This part closes a grease-filled aluminium gear case in a steered drive unit and carries one end of two shafts.

Datum: the wheel axle's axis, on the case's open face. The lay shaft is 57.75 mm above it and the motor pinion 65.625 mm above that. Each runs here in a 15 x 32 x 9 mm ball bearing, pressed on both rings. The shafts are pressed in as the case is closed, so the inner rings need backing from outside; so does the axle's end, for later pressing. Afterwards nothing may leak.

The case's face is 136 mm wide. Its sides run from 170 down to 10 mm above the datum, then slope in to 80 mm wide at 54 below. It is open over circles of 97, 114 and 44 mm on the three axes, and solid and free for tapping elsewhere. A gear lies on the case's top.

The unit turns about a vertical axis 86 mm behind the face; a wall stands 125 mm from that axis. A bearing carries up to 0.8 kN. Yearly need: 300.

Gear centres decide the method: both bearing seats and the dowel holes must be bored in one set-up, so I mill the lid from a 6061 block. At 0.8 kN a seat sees only 800 / (32 × 9) = 2.8 MPa, which aluminium takes easily.

The lid is 13 mm thick: 9 for the bearing and 4 for a shoulder behind it. Its outer corner then swings 120 mm from the steering axis, 5 mm clear of the wall. The seats are 31.99 mm, for a press fit.

Behind each seat, and opposite the axle, a 26 mm bore lets an anvil back the inner ring or the axle's end during pressing. A bought 26 x 4 sealing cap then shuts it. The lid is bedded on liquid gasket, which seals the joint with the case.

Two dowels, 118 mm apart, line the seats up with the case. Eight M5 screws sit round the solid rim, their heads sunk 5.5 mm so that nothing sticks out as the unit turns. The top edge stops 1 mm below the gear.

The model, in OpenSCAD:

```openscad
/* Gear lid. The origin lies on the steering axis at floor level, so the brief's datum is at (0, -86, 75); z points up, and the lid's outside faces -y. */

$fn = 96;
eps = 0.01;

SIDES = [-1, 1];
WHEEL_D = 150;
FIRST_M = 1.25;
MOTOR_TEETH = 19;
LAY_GEAR_TEETH = 86;
FINAL_M = 1.5;
LAY_TEETH = 17;
FINAL_TEETH = 60;
AXLE_Z = WHEEL_D / 2;
LAY_Z = AXLE_Z + FINAL_M * (LAY_TEETH + FINAL_TEETH) / 2;
MOTOR_Z = LAY_Z + FIRST_M * (MOTOR_TEETH + LAY_GEAR_TEETH) / 2;
SHAFT_Z = [AXLE_Z, LAY_Z, MOTOR_Z];
CASE_OUT = 86;
LID_OUT = 99;
LAY_SEAT = 31.99;
ANVIL_BORE = 26;
RING_Z0 = 245;
LID_SCREWS = [for (s = SIDES, p = [[36, 33], [57, 92], [56, 180], [34, 235]]) [s * p[0], p[1]]];
LID_DOWELS = [[-59, 162], [59, 162]];

t = LID_OUT - CASE_OUT;

function unit(v) = v / norm(v);

// The arc that rounds corner b between a and c, counter-clockwise.
function rounded(a, b, c, r, n = 24) =
    let (
        u = unit(a - b),
        v = unit(c - b),
        half = acos(u * v) / 2,
        centre = b + unit(u + v) * r / sin(half),
        start = atan2(u[0], -u[1]),
        turn = 180 - 2 * half
    )
    [for (i = [0:n]) let (w = start + turn * i / n) centre + r * [cos(w), sin(w)]];

// Holes from this point along y; way is 1 for +y, -1 for -y.
module drill(at, way, d, depth) {
    translate(at)
        rotate([-90 * way, 0, 0])
            translate([0, 0, -eps])
                cylinder(d = d, h = depth + eps);
}

// A bored seat with its lead-in.
module seat(at, way, d, depth) {
    drill(at, way, d, depth);
    translate(at)
        rotate([-90 * way, 0, 0])
            translate([0, 0, -eps])
                cylinder(r1 = d / 2 + 0.5 + eps, r2 = d / 2, h = 0.5 + eps);
}

module lid_outline() {
    top = RING_Z0 - 1;
    polygon(concat(
        [[68, top], [-68, top]],
        rounded([-68, top], [-68, 85], [-40, 21], 30),
        rounded([-68, 85], [-40, 21], [40, 21], 14),
        rounded([-40, 21], [40, 21], [68, 85], 14),
        rounded([40, 21], [68, 85], [68, top], 30)
    ));
}

module lid() {
    difference() {
        translate([0, -CASE_OUT, 0])
            rotate([90, 0, 0])
                linear_extrude(height = t)
                    lid_outline();

        for (z = [LAY_Z, MOTOR_Z])
            seat([0, -CASE_OUT, z], -1, LAY_SEAT, 9); // 6002
        for (z = SHAFT_Z)
            seat([0, -LID_OUT, z], 1, ANVIL_BORE, t + eps);
        for (p = LID_SCREWS) {
            drill([p[0], -LID_OUT, p[1]], 1, 5.5, t + eps);
            drill([p[0], -LID_OUT, p[1]], 1, 10, 5.5);
        }
        for (p = LID_DOWELS)
            drill([p[0], -LID_OUT, p[1]], 1, 6.03, t + eps);
    }
}

lid();
```
